A clamp screw, M5 × 0.8, holds a lamp's sliding sleeve on its upright and pushes with 400 N. This part gives the screw its thread. It goes into a flat-bottomed seat in the side of the brass sleeve, 11 mm in diameter, whose floor is 6.0 mm from the sleeve's axis with a 5.5 mm hole in the middle. When clamped, the screw's tip is 6.15 mm from that axis and the underside of its head 14.15 mm. The screw is worked by hand for years, indoors. We need 1,200 a year.

The screw's head leaves 8.15 mm between the seat's floor and itself. The boss uses 6.5 mm of that, which gives eight turns of thread and leaves 1.65 mm for the screw to follow wear at its tip.

It is a plain C360 brass bush, turned and drilled from bar. The 10.9 mm diameter leaves 0.1 mm in the seat for silver braze to run in. The 400 N tries to push it off its floor, where about 70 mm² is brazed: under 6 MPa, even without the joint round its side.

The thread is tapped after brazing, so that flux and scale can't foul it. A 0.5 mm chamfer breaks the outer edge that fingers meet.

CAD program (CadQuery, mm):

```python
"""Screw boss. z = 0 is the seat's floor, 6.0 mm from the sleeve's axis, and +z points outward, to the screw's head."""

import cadquery as cq

BOSS_SEAT_D = 11
BOSS_L = 6.5
BOSS_CHAMFER = 0.5
BRAZE_GAP = 0.1
SCREW_M = 5

BOSS_R = (BOSS_SEAT_D - BRAZE_GAP) / 2

result = (
    cq.Workplane("XY")
    .circle(BOSS_R)
    .extrude(BOSS_L)
    .faces(">Z")
    .edges()
    .chamfer(BOSS_CHAMFER)
    .faces(">Z")
    .workplane()
    .hole(SCREW_M)
)
```
